We need the lower pole of a clamped power semiconductor. It carries current and heat from the stack inside to a water cooler, and closes the middle of a gas-tight lid.

Take the cooler's face as z = 0. The contact face there is 85 mm across, centred on a 3.5 mm pin that stands 2.5 mm proud. A molybdenum disc, 84 mm across, rests on the pole at z = 9.5 mm. The lid is thin copper sheet with an 84.2 mm bore, and its cooler-side face lies at z = 1.5 mm. The joint to it must hold nitrogen for life.

The clamp presses with up to 44 kN. Steady current is 1.7 kA. We make 5,000 a year.

The pole has to conduct, stay flat under 44 kN and seal to thin copper. I turn it from oxygen-free copper, which can be furnace-brazed without becoming brittle.

The shank is 84 mm across, 0.1 mm per side inside the lid's bore. An 88 mm head, 1.5 mm thick, gives the sheet a shoulder 1.9 mm wide to braze against. A chamfer 0.8 mm high brings the head down to the 85 mm contact face.

The smaller loaded face is the inner one: 44,000 N / 5,542 mm² = 7.9 MPa, low even for copper softened by brazing. The pin hole is 3.6 mm across and 3 mm deep, with a drill-point cone beyond, so the pin never bottoms. Both faces are lapped after brazing, because the furnace can distort them, and then nickel-plated.

The model, in OpenSCAD:

```openscad
// Anode pole.

$fn = 192;

FACE_D = 85;
PIN_D = 3.6;
PIN_DEPTH = 3;
HEAD_D = 88;
HEAD_H = 1.5;
HEAD_CHAMFER = 0.8;
POLE_D = 84;
ANODE_H = 9.5;
height = ANODE_H;

rotate_extrude()
    polygon([
        [PIN_D / 2, 0],
        [FACE_D / 2, 0],
        [HEAD_D / 2, HEAD_CHAMFER],
        [HEAD_D / 2, HEAD_H],
        [POLE_D / 2, HEAD_H],
        [POLE_D / 2, height],
        [0, height],
        [0, PIN_DEPTH + 0.3 * PIN_D],
        [PIN_D / 2, PIN_DEPTH]
    ]);
```
